Job: the hinge pin of a prosthetic ankle. It stays still in a fork while a tongue swings on it.

Measured from the fork's outer face on the entry side, the first cheek is 6.45 mm thick and bored to 12.00 mm. Then comes a gap of 15.1 mm, then the second cheek, 6.45 mm thick and bored to 11.90 mm. In the gap the tongue runs on two bronze bushes with 12.00 mm bores, which should have 0.04 mm of play.

At proof load the tongue pushes with 16 kN. The pin must not creep out sideways over years of walking, yet our workshop must be able to remove it and fit new bushes. There is 4 mm of room outside each cheek, under a rubber cover that lets in salt water. Plan for 1,200 a year.

Salt water and a bending stress that I estimate at 350 MPa call for cold-drawn 316, which yields at 500. The pin is turned, and its fits are ground in one holding.

The two bores differ, so the pin is stepped: 12.03 mm in the first cheek, 11.96 mm in the bushes, 11.93 mm in the second cheek. Each press is 0.03 mm tight, and the last land still passes through the bushes freely. An 11.89 mm tip slips through the second bore first and guides the land behind it.

So light a press may loosen. A head 14 mm across and 1 mm thick stops the pin one way, and a groove for a 12 mm circlip, just outside the second cheek, stops it the other way. A 7 mm cup in each end centres the press tool for fitting and removal. Both cups end short of the planes where the pin is sheared.

The part in build123d (millimetres):

```python
"""Pivot pin. Along z; the head's underside lies on z = 0."""

import math
from build123d import *

LEAD_IN = 0.5  # at the mouth of a bore, if no other is given; the cups have none
SHORT_LEAD = 0.3  # where the bearing length counts
FORK_FLATS = 28
FORK_GAP = 15.1  # 0.1 more than the tongue and the flanges of its two bushes
CHEEK = (FORK_FLATS - FORK_GAP) / 2
PIVOT_D = 12
PIVOT_END_D = 11.9  # the second cheek's bore, whose land on the pin passes through the bushes
PIVOT_PLAY, PIVOT_PRESS = 0.04, 0.03  # the play is what is left with the bushes pressed in
PIVOT_HEAD_D, PIVOT_HEAD = 14, 1  # stops on the first cheek
PILOT_D, PILOT_DEPTH = 7, 4.5  # a cup in each end for the press's pilot, which stops short of the shear planes
CLIP_GROOVE_D, CLIP_GROOVE, CLIP_EDGE = 11.5, 1.1, 0.8  # the groove of DIN 471 12 x 1, and the shaft beyond it
CLIP_ROOM = 0.1  # from the second cheek to the groove
PIVOT_TIP_D = 11.89  # beyond the groove: it slips through the second cheek and pilots the press land
CLIP_X = FORK_FLATS / 2 + CLIP_ROOM
CARBIDE_POINT = 140
BASE = (Align.CENTER, Align.CENTER, Align.MIN)


def tan(degrees):
    return math.tan(math.radians(degrees))


def bore(mouth, d, depth, lead=LEAD_IN, point=180):
    """The room of a hole behind the plane mouth, with its lead-in and the point of the drill."""
    wall = [(d / 2, -depth), (d / 2, -lead), (d / 2 + lead, 0)]
    with BuildPart(mode=Mode.PRIVATE) as room:
        with BuildSketch(Plane.XZ):
            Polygon((0, 0), (0, -depth - d / 2 * tan(90 - point / 2)), *dict.fromkeys(wall), align=None)
        revolve(axis=Axis.Z)
    return room.part.moved(mouth.location)


def pivot_lands():
    """(d, z at its end) of the first cheek's press land, the journal, the second cheek's press land and the tip with its groove, from under the head."""
    groove = FORK_FLATS / 2 + CLIP_X
    return [(PIVOT_D + PIVOT_PRESS, CHEEK - SHORT_LEAD), (PIVOT_D - PIVOT_PLAY, CHEEK + FORK_GAP - SHORT_LEAD), (PIVOT_END_D + PIVOT_PRESS, groove),
            (PIVOT_TIP_D, groove + CLIP_GROOVE + CLIP_EDGE + SHORT_LEAD)]


groove, tip = (end for _, end in pivot_lands()[-2:])
with BuildPart() as pin:
    with Locations((0, 0, -PIVOT_HEAD)):
        Cylinder(PIVOT_HEAD_D / 2, PIVOT_HEAD, align=BASE)
    for d, end in pivot_lands():
        Cylinder(d / 2, end, align=BASE)
    ends = pin.edges().filter_by(GeomType.CIRCLE).sort_by(Axis.Z)
    chamfer([ends[0], ends[-1]], SHORT_LEAD)
    with BuildSketch(Plane.XY.offset(groove)):
        Circle(PIVOT_HEAD_D / 2)
        Circle(CLIP_GROOVE_D / 2, mode=Mode.SUBTRACT)
    extrude(amount=CLIP_GROOVE, mode=Mode.SUBTRACT)
    add(bore(Plane.XY.offset(-PIVOT_HEAD).reverse(), PILOT_D, PILOT_DEPTH, 0, CARBIDE_POINT), mode=Mode.SUBTRACT)
    add(bore(Plane.XY.offset(tip), PILOT_D, tip - FORK_FLATS + PILOT_DEPTH, 0, CARBIDE_POINT), mode=Mode.SUBTRACT)

result = pin.part
```
